Two upright steel lugs, 12 mm thick and 62 mm apart, stand on the bent tube, 108 mm in diameter, of a robot's upper leg. Between them a cylinder is pinned that pushes and pulls with up to 82 kN. We want their backs bridged, so that they cannot lean sideways one by one and rubble does not lodge between them.

Measure from the pin, along the lugs' straight back edges, which run 39 mm outside the pin's centre. The cylinder's eye has a 30 mm radius and turns on the pin. Going down the back, the tube's crown rises between the lugs: 300 mm from the pin it is 6 mm below the line of the back edges, and beyond that it is closer still.

Six legs, so six pieces, for outdoor use.

A flat strip between the lugs turns two loose plates into a box, and that is all the job needs. I take 6 mm S355, the same steel as its neighbours, laser-cut to a plain rectangle and welded in.

It is 62 mm wide, to fill the gap. Set flush with the back edges, its underside lies 33 mm from the pin's centre, so the 30 mm eye turns freely below it. The upper end stops 30 mm short of the pin.

The lower end is set by the tube. At 300 mm from the pin the crown is 6 mm below the back line, which is where the strip's underside meets it. That gives a length of 270 mm. The strip's end meets the tube only at the crown: toward the lugs the tube falls away, and leaves a gap of 54 − √(54² − 31²) = 10 mm at each. Rain and grit drain from the pocket's foot through these two gaps, so they must not be welded shut. There are no holes or bends.

CAD program (FreeCAD, mm):

```python
"""Lug cover. x = 0 is at the pin, and the strip runs down the back edges toward -x; z = 0 is its underside, 33 mm outside the pin's centre."""

import FreeCAD as App
import Part
from FreeCAD import Vector

EYE_GAP = 62
LUG_COVER_L, LUG_COVER_SHORT = 270, 30  # the cover stops short of the knee cylinder's pin
STRIP_T = 6

result = Part.makeBox(LUG_COVER_L, EYE_GAP, STRIP_T, Vector(-LUG_COVER_SHORT - LUG_COVER_L, -EYE_GAP / 2, 0))
Part.show(result)
```
